- Closes the turning seam between two links of a robot wrist against dust and splashes.
- On one side of the seam is a 74 mm round neck, which carries the ring.
- On the other side is the flat end face of a 76 mm painted aluminium barrel. The gap between neck and barrel is 0.5 mm.
- A rubber band sits on the neck behind the ring and pushes it lightly against the barrel.
- Turning speed is up to 180°/s, either way, for years without grease.
- The ring should not stand out past the barrel.
- 150 a year.

Rubber alone would drag and wear on the turning face, so the rubbing part should be a slippery, hard-wearing plastic. Acetal runs dry, and the speed is low: 3.14 rad/s x 0.038 m = 0.12 m/s.

The ring is 1 mm high. Half of that sits on the neck and keeps it centred; the other half bridges the 0.5 mm gap and touches the barrel. The band behind it takes up wear.

Its bore is 74.1 mm, so it slides along the neck under the band's light push. The outside is 76 mm, flush with the barrel. That leaves a wall of 0.95 mm, flexible but well supported by the neck.

A plain ring like this is parted off from tube, with no tool to pay for.

CAD program (build123d, mm):

```python
"""Small slide ring."""

from collections import namedtuple
from build123d import *

XP = (1, 0, 0)
UP = (0, 0, 1)
PITCH = {2: 0.4, 2.5: 0.45, 3: 0.5, 4: 0.7, 5: 0.8, 6: 1, 8: 1.25, 10: 1.5, 12: 1.75}
BOND = 0.05  # play on the radius, so that the ring slides on the neck
STANDOFF_L = 20
BAND_T = 1
SOLENOID_L = 10
STAR_T = 1.5
WAVE_H = 2.5
SHIM_T = 1.5
PRESSURE_T = 1
HUB_H = 5
ENCODER_H = 4.4
PRELOAD_H = 1
SLIDE_RING_H = 1
WaveSpring = namedtuple("WaveSpring", "outside inside thickness free newtons")
ShaftNut = namedtuple("ShaftNut", "thread pitch outside height slot")


class JointSize:
    """One size of joint. z is its axis, from the output toward the cap; the branch points to +x from z = 0."""

    def __init__(self, **sizes):
        self.__dict__.update(sizes)
        self.seat = self.gear_height - self.seam  # the reducer's flange meets the motor can
        self.ledge = self.seat + self.can_flange
        self.gear_end = self.seat + self.gear_depth
        self.stack_z = self.gear_end + 2 + self.winding
        self.stack_top = self.stack_z + self.stack
        self.can_end = self.stack_top + self.winding + 3
        self.can_top = self.can_end + self.bearing[2] + 2
        self.front_z = self.pilot[1] - self.bearing[2] - self.seam
        self.star_z = self.can_top + SOLENOID_L + 1.5
        self.shim_z = self.star_z - WAVE_H - SHIM_T
        self.clip_z = self.star_z + STAR_T + PRESSURE_T
        self.encoder_z = self.clip_z + self.clip[2]
        self.shaft_end = self.star_z + STAR_T + HUB_H
        self.board_z = self.can_top + STANDOFF_L
        self.nut_z = self.board_z + ENCODER_H
        self.tube_end = self.nut_z + self.nut.height + 0.5
        self.clip_eye = (-3.6 - self.bus_d / 2, 0, -self.bus_d / 2)  # from the top of its post
        self.disc_floor = self.front_z + self.seam - PRELOAD_H
        self.saddle_z = self.ledge + self.ledge_t / 2  # the screw of a cable saddle goes into the ledge
        self.rim = Plane(Location((0, 0, self.rim_z), (0, -self.slant, 0)))
        self.socket = Plane(origin=(self.branch, 0, 0), x_dir=UP, z_dir=XP).location


SMALL = JointSize(
    name="Small", r=38, branch_r=37, wall=4, seam=47.5, branch=47.2, rim_z=28, slant=18, top=60, top_r=36, crown=9,
    boss_at=32.5, boss_r=3.3, bosses={60: 30, 180: 15, 300: 30}, head_z=49, band=7.2,
    spigot_r=33.5, spigot_l=8, lip=(31.5, 11), thread=3, radial=(6, 4, 10), ledge_t=9,
    gear_d=70, gear_flange=6, gear_circle=64, gear_screws=8, gear_body=54, gear_height=17, gear_depth=8,  # size 14 unit
    out_d=47, out_circle=39, pilot=(31, 4), wave=(19, 28), seal_d=35, lengths=(16, 10),
    stator=(50, 35), stack=14, winding=4, rotor_bore=26, bearing=(17, 26, 5), shaft=(15, 13), tube=(12, 7),
    can_d=57, can_flange=2.5, standoff_at=23.8, brake_at=18.5, star=(11, 20), board=(56, 18), rings=(29, 16.5),
    clip=(14.3, 18.7, 1), nut=ShaftNut(10, 0.75, 18, 4, 3), preload=WaveSpring(25.5, 21, 0.25, 2.2, 50), post=STANDOFF_L, bus_d=2.4,
    shim_d=21, spring=WaveSpring(21, 16, 0.3, 3.2, 130))  # the brake slips at 0.5 N m


def drill(holes):
    """Cuts a table of holes into the part that is being built."""
    cutters = []
    for h in holes:
        mouth = Plane(origin=h.at, z_dir=h.along)
        cutter = Solid.make_cylinder(h.d / 2, h.tap or h.depth, mouth)
        if 0 < h.tap < h.depth:
            cutter += Solid.make_cylinder((h.d - PITCH[h.d]) / 2, h.depth, mouth)
        if h.sink:
            cutter += Solid.make_cone(h.sink / 2, h.d / 2, (h.sink - h.d) / 2, mouth)
        cutters.append(cutter)
    if cutters:
        add(cutters, mode=Mode.SUBTRACT)


class Round(float):
    """On a corner of a half section: a radius in place of a chamfer."""


def chamfered(corners):
    """The points of an outline; a third number on a corner chamfers it."""
    points = []
    for before, corner, after in zip(corners[-1:] + corners, corners, corners[1:] + corners[:1]):
        if len(corner) == 2 or isinstance(corner[2], Round):
            points.append(corner)
        else:
            here = Vector(corner[:2])
            points += [tuple(here + (Vector(p[:2]) - here).normalized() * corner[2])[:2] for p in (before, after)]
    return points


def outline(corners, plane=Plane.XY):
    """A sketch through corners; a third number on a corner rounds it."""
    with BuildSketch(plane) as sketch:
        with BuildLine():
            Polyline(*[c[:2] for c in corners], close=True)
        make_face()
        for x, y, radius in (c for c in corners if len(c) > 2):
            fillet(sketch.vertices().sort_by_distance((x, y, 0))[0], radius)
    return sketch.sketch


def oblong(xs, ys, radius=0):
    corners = [(xs[0], ys[0]), (xs[1], ys[0]), (xs[1], ys[1]), (xs[0], ys[1])]
    return [(*c, radius) for c in corners] if radius else corners


def half_section(profile):
    return outline(chamfered(profile), Plane.XZ)


def turned(profile, holes=()):
    """A piece revolved about z from corners (radius, z, chamfer), then drilled."""
    with BuildPart() as piece:
        revolve(half_section(profile), Axis.Z)
        drill(holes)
    return piece.part


def ring(inside, outside, height):
    return turned(oblong((inside / 2, outside / 2), (0, height)))


j = SMALL

result = ring(2 * (j.branch_r + BOND), 2 * (j.branch_r + BAND_T), SLIDE_RING_H)
```
